Body of a 5-inch training quadcopter, 300 a year. Millimetres from the centre of its top face; x rearward.
- Motors at radius 125, 45° off x, level with the top face, 12 N thrust each: 13-round base with 5-wide lobes along x and y, four M3 on a 16 circle, 7 clear under the shaft.
- Three 1.6 leads from each motor reach pads at x ±2 to ±10, y ±19, out of the propellers' way.
- Boards: 37 square, M3 on a 30.5 square; the lower one widens to y ±21 for the motor pads, and a tab reaches x 24.5.
- Power plug 16×15.5×8, back at (29.2, 0, 2.3), 42° down rearward; 5×8×0.7 grips centred 4 from its back.
- Capacitor 13×20, end at (38.5, 21, 1), 15° down rearward.
- Underside 15 down: landing struts, 45 N up at each foot (±39, ±73), M3 at (±26, ±13), 3×2 pegs at (±26, 0); battery cage, M3 at (±14, 0); 16×1.5 strap crossing between.
- Receiver 5×10×16 stands at (−26, −4.5), beside a hanging nine-wire lead; 100 g camera at x −40.

Sheltered leads and seats for so many neighbours point to one printed piece; 300 a year would not pay for a mould with curved cores. PA12 powder printing suits it. Deck down, all four motor seats lie in one layer.

The arms are 14 mm wide and 15 mm deep, hollow behind 2 mm walls. At 12 N they see about 4 MPa where the full hollow begins. A chute under each motor and a curved guide at the root lead the wires through, and let the powder out.

Each seat is 23.4 mm across and 4.5 mm thick. Its 4.4 mm holes take steel sleeves, so the screws do not squeeze nylon, and 1.5 mm of rim remains outside them. Three lugs, with 0.25 mm of play, centre the motor's base.

The plug's ramp has a lip behind the plug and a key in its grip, which take the plugging force. A groove 2 mm deep across the belly clears the strap. The other M3 holes are 4 mm wide and 6 mm deep, for heat-set inserts.

The part in CadQuery (millimetres):

```python
"""Frame."""

import math
import cadquery as cq

DECK = 57  # deck and motor seats above the floor
REACH = 125  # centre to motor axis
ARM_ANGLES = (45, 135, 225, 315)  # rear right, front right, front left, rear left
ARM_TOP_W, ARM_W, KEEL_W = 9.5, 14, 4
ARM_DEPTH, ARM_BELLY = 15, 5.5
ARM_WALL, HOLLOW_FROM, HOLLOW_TO = 2, 25, 110  # the arms are hollow between these radii
GUIDE_W, GUIDE_H, GUIDE_R, FUNNEL_L = 7, 4.4, 1.8, 11  # a funnel and a curved guide lead the wires out of each arm's root
POD_TOP_D, POD_FOOT_D, POD_DEPTH, POD_R = 21, 8, 13, 30  # the solid cone, with a concave flank, that blends the seat into the arm
PROW_L, PROW_R = 12, 1.5  # each arm ends in an upright prow
PILOT_H, LUG_TAPER = 1, 15  # three lugs centre and clock the motor's base
MOTOR_PCD = 16  # 16 x 16 motor pattern, four M3
SCALLOP_D = 6.6
SHAFT_ROOM_D = 7
SLEEVE_D = 4.4
SEAT_RIM, SEAT_T = 1.5, 4.5
SEAT_D = MOTOR_PCD + SLEEVE_D + 2 * SEAT_RIM  # for the rim beside the sleeves
CHUTE_W, CHUTE_FROM, CHUTE_TO, CHUTE_SLOPE = 6, 9, 17, 52  # leads dive into the arm
DECK_W, DECK_T, DECK_REAR = 46, 3, 24
SHELF_ROOT, SHELF_NOSE, SHELF_NOSE_W, SHELF_R = 31, 47, 24, 7
WINDOW_REAR, WINDOW_L, WINDOW_W = 20.5, 14, 20
TIE_SLOT, TIE_SLOT_AT = (4.5, 2), (-38.5, 13.5)
SHELF_HOLE_D, SHELF_HOLES = 1.6, ((-41, 8), (-41, -8), (-44.5, 0))
HUB_L, HUB_W, HUB_STEP = 60, 21, 7.5  # block between the arm roots
VENT_W, VENT_DEPTH = 23.5, 0.8  # a cross of air ways under the speed controller
STACK = 30.5  # flight stack pattern, four M3
INSERT_D = 4
INSERT_HOLE = 6
BOSS_D = 8  # round the struts' inserts; a web half as thick ties each boss to the hub and its arm
STRUT_SCREW_X, STRUT_SCREW_Y, CAGE_SCREW_X = 26, 13, 14
PEG_D, PEG_H, PRINT_PLAY, LEAD_IN = 3, 2, 0.5, 0.4
RAMP_L, RAMP_T, RAMP_LIP = 12, 2.5, 1.5  # seat of the power plug
CRADLE_L, CRADLE_W, CRADLE_T, CRADLE_TURN = 14, 8, 2.5, 40  # seat of the capacitor
STRAP_W = 16
STRAP_GROOVE = 2
BASE_D = 13
LOBE_D = 5
BOARD = 37
ESC_T = 2
POWER_X = 21.3
ESC_GROMMET = (1.6, 2.4)
ESC_Z = DECK + ESC_GROMMET[0]
XT60_TILT, XT60_RUN = 42, 1.5  # the plug's slope, and its leads' straight run behind it
XT60_W = 15.5
XT60_T = 8
GRIP_AT, GRIP_L, GRIP_W, GRIP_DEPTH = 4, 5, 8, 0.7  # the plug's finger grips
CAP_D, CAP_L, CAP_AT, CAP_TILT = 13, 20, (38.5, 21, 58), 15
CAP_TIE_AT = 4.5
TIE_W = 2.5
TIE_T = 1
PHASE_GAP = 1.8
PHASE_BEND = 5.2
PHASE_DROP = 9.4
POWER_D = 3.4
POWER_BED = 0.6
POWER_BEND = 3 * POWER_D


def polar(r, angle):
    return r * math.cos(math.radians(angle)), r * math.sin(math.radians(angle))


STACK_XY = [(a * STACK / 2, b * STACK / 2) for a in (1, -1) for b in (1, -1)]
STRUT_XY = [(a * STRUT_SCREW_X, b * STRUT_SCREW_Y) for a in (1, -1) for b in (1, -1)]
CAGE_XY = [(CAGE_SCREW_X, 0), (-CAGE_SCREW_X, 0)]
MOTOR_XY = [polar(MOTOR_PCD / 2, a) for a in ARM_ANGLES]
TURN_R = PHASE_BEND + PHASE_GAP  # the middle phase lead's turn out of the arm
TURN_AT = (PHASE_GAP / 2 + PHASE_GAP + TURN_R) * math.sqrt(2) + TURN_R  # where it leaves the arm's axis
POWER_Z = ESC_Z + ESC_T + POWER_BED + POWER_D / 2
XT60_PLACE = (
    cq.Location((POWER_X, 0, POWER_Z - POWER_BEND))
    * cq.Location((0, 0, 0), (0, 1, 0), XT60_TILT)
    * cq.Location((XT60_RUN, 0, POWER_BEND))
)  # +x runs from the plug's back to its mouth
CAP_PLACE = cq.Location(CAP_AT, (0, 1, 0), CAP_TILT)  # +x runs from the bung to the can's end


def arm_section(inset=0):
    """Flat top, bellied flanks and a narrow keel."""
    section = (
        cq.Workplane("YZ")
        .moveTo(ARM_TOP_W / 2, 0)
        .lineTo(-ARM_TOP_W / 2, 0)
        .threePointArc((-ARM_W / 2, -ARM_BELLY), (-KEEL_W / 2, -ARM_DEPTH))
        .lineTo(KEEL_W / 2, -ARM_DEPTH)
        .threePointArc((ARM_W / 2, -ARM_BELLY), (ARM_TOP_W / 2, 0))
        .close()
    )
    return section.offset2D(-inset) if inset else section


def motor_lug():
    """One lug on the +x side of the seat, between two lobes of the motor's cross-shaped base."""
    inner, outer, gap = (BASE_D + PRINT_PLAY) / 2, SEAT_D / 2 - LEAD_IN, (LOBE_D + PRINT_PLAY) / 2
    (xi, yi), (xo, yo) = [polar(r, 45 - math.degrees(math.asin(gap / r))) for r in (inner, outer)]
    return (
        cq.Workplane("XY", origin=(REACH, 0, 0))
        .moveTo(xo, -yo)
        .threePointArc((outer, 0), (xo, yo))
        .lineTo(xi, yi)
        .threePointArc((inner, 0), (xi, -yi))
        .close()
        .extrude(PILOT_H, taper=LUG_TAPER)
    )


def arm():
    """One arm along +x with its motor pod."""
    tip = REACH + SEAT_D / 2
    plan = (
        cq.Workplane("XY")
        .polyline([(0, -ARM_W), (tip - PROW_L, -ARM_W), (tip, 0), (tip - PROW_L, ARM_W), (0, ARM_W)])
        .close()
        .extrude(-ARM_DEPTH)
        .edges("|Z and >X")
        .fillet(PROW_R)
    )
    seat = cq.Workplane("XY", origin=(REACH, 0, 0))
    pod = (
        cq.Workplane("XZ", origin=(REACH, 0, 0))
        .moveTo(POD_TOP_D / 2, -SEAT_T)
        .radiusArc((POD_FOOT_D / 2, -POD_DEPTH), -POD_R)
        .lineTo(0, -POD_DEPTH)
        .lineTo(0, -SEAT_T)
        .close()
        .revolve(360, (0, 0), (0, 1))
    )
    part = (
        arm_section()
        .extrude(REACH + SEAT_D)
        .intersect(plan)
        .union(seat.circle(SEAT_D / 2).extrude(-SEAT_T))
        .cut(cq.Workplane("XY", origin=(REACH, 0, 0)).circle(SHAFT_ROOM_D / 2).extrude(1 - SEAT_T))
        .union(pod)
    )
    for turn in (-90, 0, 90):  # none where the leads leave
        part = part.union(motor_lug().rotate((REACH, 0, 0), (REACH, 0, 1), turn))
    under_seat = cq.Plane(origin=(REACH, 0, -SEAT_T), xDir=(1, 0, 0), normal=(0, 0, -1))
    return (
        part.copyWorkplane(cq.Workplane(under_seat))
        .pushPoints(MOTOR_XY)
        .circle(SCALLOP_D / 2)
        .cutBlind(ARM_DEPTH)
        .pushPoints(MOTOR_XY)
        .cskHole(SLEEVE_D, SLEEVE_D + 0.6, 90, depth=SEAT_T)
    )


def guide_section(grow=0):
    return (
        cq.Sketch()
        .push([(0, grow / 4 - PHASE_DROP)])
        .rect(GUIDE_W + grow, GUIDE_H + 1.5 * grow)
        .reset()
        .vertices()
        .fillet(GUIDE_R)
    )


def wire_way():
    """The room for three phase leads, without a step: down the chute, along the arm, and round the guide into the side crotch."""
    run, mouth = PHASE_DROP / math.tan(math.radians(CHUTE_SLOPE)), HOLLOW_FROM + FUNNEL_L
    funnel = (
        cq.Workplane("YZ", origin=(HOLLOW_FROM, 0, 0))
        .placeSketch(guide_section(), guide_section(GUIDE_W).moved(cq.Location((0, 0, FUNNEL_L))))
        .loft()
    )
    hollow = cq.Workplane("YZ", origin=(mouth, 0, 0)).placeSketch(guide_section(GUIDE_W)).extrude(HOLLOW_TO - mouth)
    guide = cq.Workplane("YZ", origin=(TURN_AT, 0, 0)).placeSketch(guide_section()).extrude(HOLLOW_FROM - TURN_AT)
    bend = (
        cq.Workplane("YZ", origin=(TURN_AT, 0, 0))
        .placeSketch(guide_section())
        .revolve(180 - ARM_ANGLES[0], (TURN_R, 0), (TURN_R, -1))
    )
    chute = (
        cq.Workplane("XZ")
        .polyline([
            (REACH - CHUTE_FROM, 0),
            (REACH - CHUTE_TO, 0),
            (REACH - CHUTE_TO - run, -PHASE_DROP),
            (REACH - CHUTE_FROM - run, -PHASE_DROP),
        ])
        .close()
        .extrude(CHUTE_W / 2, both=True)
    )
    return (
        funnel.union(hollow)
        .intersect(arm_section(ARM_WALL).extrude(REACH))
        .union(guide)
        .union(bend)
        .union(chute)
    )


def plug_ramp():
    """A lip behind the plug and a key in its lower grip take the plugging force; a cable tie through the tunnel holds it down."""
    place, bed = cq.Location((0, 0, -DECK)) * XT60_PLACE, -XT60_T / 2
    steps = [(-RAMP_LIP, bed + RAMP_LIP), (0, bed + RAMP_LIP), (0, bed), (RAMP_L, bed), (RAMP_L, bed - RAMP_T)]
    edge = [(place * cq.Location((x, 0, z))).toTuple()[0][::2] for x, z in steps]
    key = cq.Workplane(cq.Plane(place * cq.Location((GRIP_AT, 0, bed)))).box(
        GRIP_L - 0.3, GRIP_W - PRINT_PLAY, GRIP_DEPTH - 0.1, centered=(True, True, False)
    )
    tunnel = cq.Workplane(cq.Plane(place * cq.Location((GRIP_AT, 0, bed - RAMP_T - TIE_T - 1)))).box(
        TIE_W + 1, XT60_W, TIE_T + 1, centered=(True, True, False)
    )
    return (
        cq.Workplane("XZ")
        .polyline([(DECK_REAR, -VENT_DEPTH), *edge, (HUB_L / 2, DECK_T - ARM_DEPTH), (DECK_REAR, DECK_T - ARM_DEPTH)])
        .close()
        .extrude(XT60_W / 2, both=True)
        .union(key)
        .cut(tunnel)
    )


def capacitor_loop():
    """Across the capacitor and its cradle, as the cable tie goes round them."""
    return (
        cq.Workplane("YZ")
        .center(*polar(CRADLE_T / 2, -CRADLE_TURN))
        .slot2D(CRADLE_T + CAP_D, CAP_D, -CRADLE_TURN)
    )


def capacitor_cradle():
    """A shell under the can, on two webs that reach to the rear right arm; the cable tie passes between the webs."""
    sector = (
        cq.Workplane("XY")
        .box(CRADLE_L, CAP_D, CRADLE_W, centered=(False, False, True))
        .rotate((0, 0, 0), (1, 0, 0), -CRADLE_TURN)
    )
    cradle = capacitor_loop().extrude(CRADLE_L).intersect(sector)
    for start in (0, CAP_TIE_AT + TIE_W / 2 + 0.5):
        cradle = cradle.union(
            cq.Workplane("XY", origin=(start, CAP_D / 4, -CAP_D / 2)).box(
                CRADLE_T, CAP_AT[0] - CAP_AT[1] - CAP_D / 4 + start, CRADLE_W / 2, centered=False
            )
        )
    cradle = cradle.cut(cq.Workplane("YZ").circle(CAP_D / 2).extrude(CAP_L))
    return cq.Workplane(obj=cradle.val().moved(cq.Location((0, 0, -DECK)) * CAP_PLACE))


one_arm, one_way = arm(), wire_way()
other_way = one_way.mirror("XZ")

# deck and front shelf
half = [(DECK_REAR, DECK_W / 2), (-SHELF_ROOT, DECK_W / 2), (-SHELF_NOSE, SHELF_NOSE_W / 2)]
frame = (
    cq.Workplane("XY")
    .polyline(half + [(x, -y) for x, y in reversed(half)])
    .close()
    .extrude(-DECK_T)
    .edges("|Z and <X")
    .fillet(SHELF_R)
)
for angle in ARM_ANGLES:
    frame = frame.union(one_arm.rotate((0, 0, 0), (0, 0, 1), angle))

# hub block, stepped at both ends, with a webbed boss for each strut screw; the front two rise to the shelf
frame = frame.union(cq.Workplane("XY").rect(2 * DECK_REAR, HUB_W).extrude(-ARM_DEPTH))
frame = frame.union(
    cq.Workplane("XY", origin=(0, 0, -HUB_STEP))
    .rect(HUB_L, HUB_W)
    .extrude(HUB_STEP - ARM_DEPTH)
    .edges("|Z")
    .fillet(2)
)
for x, y in STRUT_XY:
    height = ARM_DEPTH - (HUB_STEP if x > 0 else DECK_T)
    web_l, web_t = math.copysign(STRUT_SCREW_X - STRUT_SCREW_Y, -x), math.copysign(BOSS_D / 2, -y)
    foot = (x, y, -ARM_DEPTH)
    frame = frame.union(cq.Workplane("XY", origin=foot).circle(BOSS_D / 2).extrude(height))
    frame = frame.union(cq.Workplane("XY", origin=foot).rect(web_l, web_t, centered=False).extrude(height))
frame = frame.union(plug_ramp()).union(capacitor_cradle())

# wire ways, and the strap's groove right across the belly
for angle, way in zip(ARM_ANGLES, (one_way, other_way) * 2):
    frame = frame.cut(way.rotate((0, 0, 0), (0, 0, 1), angle))
frame = frame.cut(
    cq.Workplane("XY", origin=(0, 0, -ARM_DEPTH)).rect(STRAP_W + 1, DECK_W).extrude(STRAP_GROOVE)
)
frame = (
    frame.pushPoints(STACK_XY)
    .cskHole(INSERT_D, INSERT_D + 2 * LEAD_IN, 90, depth=INSERT_HOLE)
    .pushPoints([(0, 0)])
    .rect(VENT_W, DECK_W)
    .cutBlind(-VENT_DEPTH)
    .pushPoints([((DECK_REAR - BOARD / 2) / 2, 0)])
    .rect(DECK_REAR + BOARD / 2, VENT_W)
    .cutBlind(-VENT_DEPTH)
)

# shelf: window for the receiver and the stack lead, tie slots and camera holes
frame = (
    frame.pushPoints([(-WINDOW_REAR - WINDOW_L / 2, 0)])
    .placeSketch(cq.Sketch().rect(WINDOW_L, WINDOW_W).vertices().fillet(1))
    .cutBlind(-HUB_STEP)
    .pushPoints([TIE_SLOT_AT, (TIE_SLOT_AT[0], -TIE_SLOT_AT[1])])
    .slot2D(*TIE_SLOT)
    .cutBlind(-HUB_STEP)
    .pushPoints(SHELF_HOLES)
    .circle(SHELF_HOLE_D / 2)
    .cutBlind(-HUB_STEP)
)

# underside: inserts and pilot holes for the landing gear
underside = cq.Plane(origin=(0, 0, -ARM_DEPTH), xDir=(1, 0, 0), normal=(0, 0, -1))
frame = (
    frame.copyWorkplane(cq.Workplane(underside))
    .pushPoints(STRUT_XY + CAGE_XY)
    .cskHole(INSERT_D, INSERT_D + 2 * LEAD_IN, 90, depth=INSERT_HOLE)
    .pushPoints([(STRUT_SCREW_X, 0), (-STRUT_SCREW_X, 0)])
    .cskHole(PEG_D + PRINT_PLAY, PEG_D + PRINT_PLAY + 2 * LEAD_IN, 90, depth=PEG_H + PRINT_PLAY)
)

result = frame
```
